The drone's plug-in battery has a case in two halves. Yours is the upper one. The lower half has a flat rim, 0.8 mm wide; take it as z = 0. The rim is open for 13.7 mm in the middle of the rear, and six tongues inside it rise to z = 1 and locate your half.

The pack slides forward into a tunnel and stops on a bulkhead, y = 0. The tunnel reaches 65.6 mm ahead of it. At its far end it is 18.7 mm in half width and 10 mm high above the rim, with 5.2 mm corners, and both grow by 0.9 mm per 100 mm toward the rear. Behind the bulkhead there is room up to z = 17, and back to y = 11.5.

Two cells rise to z = 7.3 and may swell by 1.6 mm. A socket, 13.4 x 2.6 mm, centred at z = 12.7, starts at y = 1.6 and takes six blades from the front.

Users pull the pack out with finger and thumb, pinching a fixed grip on your half toward a latch on the other with about 10 N. The case must not feed a fire. 300,000 a year.

A battery case needs a flame-retardant plastic, and mass asks for thin walls. PA6 V0, injection moulded, gives both at 0.8 mm.

The body follows the tunnel's taper with 0.2 mm of gap or a little more, so it runs free until it is nearly home. Its ceiling leaves 1.7 mm over the cells at the front and more behind, enough for their swelling. The front edge is chamfered as a lead-in.

At the rear a head, 26 mm wide, rises to z = 15.2. Its front face stops the pack on the bulkhead. In that face is a window, 13.8 x 2.9 mm, through which the blades reach the socket.

The grip is a ledge on the rear wall, 10.9 mm wide and 0.8 thick, reaching out 3.5 mm, with three beads for the fingertip. A pinch of 10 N right at its tip gives about 30 MPa at the root, which the nylon bears. The rim matches the lower half's, and the two are welded by ultrasound. Flat on flat, nylon wouldn't weld soundly: it needs a ridge that melts first. So a pointed ridge runs along the rim's middle, 0.4 mm high and 0.46 mm wide at its foot, all round but for the lower rim's opening at the rear. Its melt spreads over the rim to a film of about 0.1 mm, which lifts this half and takes as much of the gap above the body.

The model, in CadQuery:

```python
"""Battery lid, drawn where it lies in the drone: the brief's y = 0 is y = 50 here, and its z = 0 is z = 29.2. +y points to the rear."""

import math
import cadquery as cq

COVER_WALL = 0.8
DRAFT = 1.0
PACK_Y = (-15.5, 57.8)  # where its taper and the tunnel's start, and its rear face
PACK_NOSE = -14.9  # short of the tunnel's end, which leaves the nylon room to swell
PACK_Z = 29.2
PACK_HALF = (18.5, 9.8)  # at its front; it grows with the tunnel's draft
PACK_R = 5
TUNNEL_TAPER = 0.009
PACK_HEAD = (13, 50.1, 44.4)  # half width, front face, top; the face stops the pack on the tunnel's rear bulkhead, right over the latch
PACK_LATCH_HALF = 5.6
GRIP_Y = 61.3
CONTACT_Z = 41.9
RIDGE_W, RIDGE_H, RIDGE_GAP = 0.46, 0.4, 7  # the weld ridge's foot and height, and half its gap over the lower rim's opening


def mirrored(half):
    """An outline that is symmetric about x = 0, from its right half."""
    return [*half, *((-x, y) for x, y in half[::-1] if x)]


def brick(x0, x1, y0, y1, z0, z1):
    return cq.Workplane("XY", origin=(x0, y0, z0)).box(x1 - x0, y1 - y0, z1 - z0, centered=False)


def rounded(width, height, r):
    return cq.Sketch().rect(width, height).vertices().fillet(r)


def pack_plan(inset, slack=0.0):
    """The pack's plan at the rim, inset all round; the slack narrows its flanks only."""
    return mirrored([(PACK_HALF[0] - inset + (y - PACK_Y[0]) * TUNNEL_TAPER - slack, y) for y in (PACK_NOSE + inset, PACK_Y[1] - inset)])


def tunnel_section(y, grow):
    """The battery's section, grown all round."""
    grow += (y - PACK_Y[0]) * TUNNEL_TAPER
    section = rounded(2 * (PACK_HALF[0] + grow), 2 * (PACK_HALF[1] + grow), PACK_R + grow)
    return section.moved(cq.Location(cq.Vector(0, 0, -y)))


def tunnel(y0, y1, grow):
    return (
        cq.Workplane("XZ", origin=(0, 0, PACK_Z))
        .placeSketch(tunnel_section(y0, grow), tunnel_section(y1, grow))
        .loft(ruled=True)
    )


def pack_body(wall=0.0):
    """The pack's upper half, from the rim up."""
    half, front, top = PACK_HEAD
    rear = PACK_Y[1] - 0.3
    head = (
        cq.Workplane("XY", origin=(0, (front + rear) / 2, PACK_Z + 5))
        .placeSketch(rounded(2 * (half - wall), rear - front - 2 * wall, 2 - wall))
        .extrude(top - wall - PACK_Z - 5, taper=DRAFT)
    )
    drafted = (
        cq.Workplane("XY", origin=(0, 0, PACK_Z))
        .polyline(pack_plan(wall, 0.01))
        .close()
        .extrude(12, taper=0.6)
    )
    nose = (
        cq.Workplane("YZ", origin=(0, PACK_NOSE, PACK_Z + PACK_HALF[1]))
        .polyline([(-1, -1.6), (1.6, 1), (-1, 1)])
        .close()
        .extrude(25, both=True)
    )  # lead-in
    return tunnel(PACK_Y[0] - 1, PACK_Y[1] + 1, -wall).intersect(drafted).cut(nose).union(head)


PACK_WALL = COVER_WALL


def grip_ledge():
    """A ledge on the pack's rear wall, plain below, with three beads for the fingertip on top."""
    face, half = PACK_Z + PACK_WALL, PACK_LATCH_HALF - 0.15
    beads = (
        cq.Workplane("XY", origin=(0, 0, face))
        .pushPoints([(0, GRIP_Y - 0.5 - 1.1 * k) for k in range(3)])
        .rect(2 * half - 1, 0.7)
        .extrude(0.3, taper=30)
    )
    return brick(-half, half, PACK_Y[1] - 0.6, GRIP_Y, PACK_Z, face).union(beads)


def weld_ridge():
    """The energy director along the middle of the rim, drawn before it melts; its point is a few hundredths blunt."""
    mid = PACK_WALL / 2
    foot = RIDGE_W / 2
    point = foot - RIDGE_H * math.tan(math.radians(28))
    outer, inner = (
        cq.Workplane("XY", origin=(0, 0, PACK_Z))
        .polyline(pack_plan(mid - s * foot))
        .close()
        .workplane(offset=-RIDGE_H)
        .polyline(pack_plan(mid - s * point))
        .close()
        .loft(ruled=True)
        for s in (1, -1)
    )
    gap = brick(-RIDGE_GAP, RIDGE_GAP, PACK_Y[1] - 2, PACK_Y[1] + 1, PACK_Z - 1, PACK_Z + 1)
    return outer.cut(inner).cut(gap)


result = (
    pack_body()
    .cut(pack_body(PACK_WALL))
    .cut(brick(-6.9, 6.9, PACK_HEAD[1] - 0.2, PACK_HEAD[1] + 1.5, CONTACT_Z - 1.5, CONTACT_Z + 1.4))
    .union(grip_ledge())
    .union(weld_ridge())
)
```
